A 400 W servo turns a robot's forearm through a spur gear pair, and this is the gear on the motor. Distances count from the motor's mounting face. The shaft is 14 mm thick, from a 17 mm shoulder at 4 mm to its tip at 30, with a 5 mm key from 9 to 27 and an M5 thread in the end. The mating wheel has 45 teeth of module 1.5 and 20°, stands at a centre distance of 54 mm, and its teeth lie from 22 to 34 mm. Motor and gear go in together through a 50 mm bore. Torque peaks at 3.8 N m and reverses all day at up to 3,800 rpm, in grease. Build 300 a year.

Centre distance and module fix the tooth count: 2 × 54 / 1.5 − 45 = 27. The tip circle is then 43.5 mm, which passes the 50 mm bore with 3.25 mm to spare on each side.

At 3.8 N m the tooth force is only 3.8 / 0.02025 = 188 N. Wear under constant reversing decides the material, so the gear is 16MnCr5, hobbed and case-hardened, with its bore ground afterwards.

The teeth run from 21 to 35 mm, 1 mm past the wheel on both sides, so a small error in depth costs no contact. A 26 mm hub reaches back to the shaft's shoulder and leaves 3.4 mm of steel over the keyway's corners. The gear ends 5 mm beyond the shaft's tip, so a washer under the end screw can clamp it against the shoulder.

CAD program (build123d, mm):

```python
"""Roll pinion."""

import math
from collections import namedtuple
from functools import cache
from build123d import *

LEAD_IN = 0.5
PITCH = {3: 0.5, 4: 0.7, 5: 0.8, 6: 1, 8: 1.25, 10: 1.5, 12: 1.75}
TAP_DRILL = {3: 2.5, 4: 3.3, 5: 4.2, 6: 5, 8: 6.8, 10: 8.5, 12: 10.2}
CLINCH = {3: (4.2, 6.3, 1.5), 4: (5.4, 7.9, 2), 5: (6.4, 8.7, 2)}  # self-clinching nuts: hole, body, height
Frame = namedtuple("Frame", "square corner flange body waist pilot pilot_high circle bolt collar shoulder shaft tip key key_long key_at end brake cap cap_d")
SMALL = Frame(60, 8, 8, 60, 61, 50, 3, 70, 4, 17, 4, 14, 30, 5, 18, 18, 5, 23, 16, 48)
KEYWAY_TO = {22: 13.8, 14: 9.3}  # DIN 6885, from the axis
ROLL_MODULE = 1.5
ROLL_PINION = 27
BACKLASH = 0.1
BARREL_REAR = 74
ROLL_WHEEL_X = 108
ROLL_FACE = 12


def polar(radius, angle):
    return radius * math.cos(math.radians(angle)), radius * math.sin(math.radians(angle))


def pilot_hole(cut):
    """Diameter and depth of the drilling under a thread or a reamed hole."""
    return (TAP_DRILL[cut.d], cut.depth + 2 * PITCH[cut.d]) if cut.kind == "tapped" else (cut.d - (0.2 if cut.d < 13 else 0.5), cut.depth + 1.5)


def cutter(cut):
    """The room that one hole of a cut takes."""
    r, top = (CLINCH[cut.d][0] if cut.kind == "clinched" else cut.d) / 2, cut.above or 0.5
    if cut.kind in ("tapped", "reamed"):
        d, deep = pilot_hole(cut)
        side = [(r, top), (r, -cut.depth), (d / 2, -cut.depth), (d / 2, -deep), (0, -deep - 0.3 * d)]
    elif cut.kind == "drilled":
        side = [(r, top), (r, -cut.depth), (0, -cut.depth - 0.3 * cut.d)]
    elif cut.kind == "bored":
        side = [(r + LEAD_IN, 0), (r, -LEAD_IN), (r, -cut.depth), (0, -cut.depth)]
    else:
        side = [(r, top), (r, -cut.depth), (0, -cut.depth)]
    return round_body([(0, side[0][1]), *side])


def machine(cuts):
    """Takes the cuts out of the part being built: faces and seats one by one, then all holes."""
    holes = []
    for cut in cuts.values():
        tool = cutter(cut)
        tools = [tool.moved(place) for place in cut.places]
        if cut.kind in ("drilled", "tapped", "reamed"):
            holes += tools
        else:
            add(tools, mode=Mode.SUBTRACT)
    if holes:
        add(holes, mode=Mode.SUBTRACT)


def outline(points, at=Location()):
    """A sketch through the points; a third number rounds that corner."""
    with BuildSketch() as sketch:
        Polygon(*[p[:2] for p in points], align=None)
        for p in points:
            if len(p) > 2:
                fillet(sketch.vertices().sort_by_distance((p[0], p[1], 0))[0], p[2])
    return sketch.sketch.moved(at)


def half_section(points):
    return outline(points, Location(Plane.XZ))


def round_body(points, at=Location()):
    with BuildPart() as part:
        revolve(half_section(points), Axis.Z)
    return part.part.moved(at)


def steps(*stages, lead=LEAD_IN):
    """The outside of a turned piece from (diameter, z0, z1), rising in z; lead breaks each outer edge."""
    line = []
    for k, (d, z0, z1) in enumerate(stages):
        low, high = k == 0 or stages[k - 1][0] < d, k == len(stages) - 1 or stages[k + 1][0] < d
        line += [(d / 2 - lead, z0), (d / 2, z0 + lead)] if low else [(d / 2, z0)]
        line += [(d / 2, z1 - lead), (d / 2 - lead, z1)] if high else [(d / 2, z1)]
    return line


def bores(*stages, lead=LEAD_IN):
    """The inside of a turned piece, from the same kind of list."""
    return [(-r, z) for r, z in steps(*[(-d, z0, z1) for d, z0, z1 in stages], lead=lead)][::-1]


def tooth_gap(module, teeth):
    """The gap between two involute teeth of 20 degrees, about +x."""
    pitch = module * teeth / 2
    base, root, tip = pitch * math.cos(math.radians(20)), pitch - 1.25 * module, pitch + 1.1 * module
    involute = lambda r: math.degrees(math.sqrt((r / base) ** 2 - 1) - math.acos(base / r))
    half = lambda r: math.degrees((math.pi * module / 2 + BACKLASH) / 2 / pitch) - involute(pitch) + involute(max(r, base))
    low, high = ([polar(r, side * half(r)) for r in (root + (tip - root) * k / 5 for k in range(6))] for side in (-1, 1))
    with BuildSketch() as sketch:
        with BuildLine():
            Spline(low)
            Line(low[-1], high[-1])
            Spline(high[::-1])
            ThreePointArc(high[0], (root, 0), low[0])
        make_face()
    return sketch.sketch


def keyway(frame, z0, z1):
    """A hub's keyway on +x, DIN 6885."""
    return Solid.make_box(KEYWAY_TO[frame.shaft], frame.key, z1 - z0, Plane((0, -frame.key / 2, z0)))


Gear = namedtuple("Gear", "module teeth z0 z1 outside inside")


def tip_d(module, teeth):
    return module * (teeth + 2)


def pinion(module, teeth, frame, hub, z0, z1):
    """A pinion in its motor's frame."""
    return Gear(module, teeth, z0, z1, ((hub, frame.shoulder, z0), (tip_d(module, teeth), z0, z1)), ((frame.shaft, frame.shoulder, z1),))


ROLL_PINION_GEAR = pinion(ROLL_MODULE, ROLL_PINION, SMALL, 26, ROLL_WHEEL_X - BARREL_REAR - ROLL_FACE - 1, ROLL_WHEEL_X - BARREL_REAR + 1)


def spur_gear(gear, cuts=None, frame=None):
    """A tooth stands on +x."""
    with BuildPart() as part:
        revolve(half_section(steps(*gear.outside) + bores(*gear.inside)), Axis.Z)
        with BuildSketch(Plane.XY.offset(gear.z0)), PolarLocations(0, gear.teeth, 180 / gear.teeth):
            add(tooth_gap(gear.module, gear.teeth))
        extrude(amount=gear.z1 - gear.z0, mode=Mode.SUBTRACT)
        if frame:
            add(keyway(frame, frame.shoulder, gear.z1), mode=Mode.SUBTRACT)
        machine(cuts or {})
    return part.part


@cache
def make_roll_pinion():
    return spur_gear(ROLL_PINION_GEAR, frame=SMALL)


result = make_roll_pinion()
```
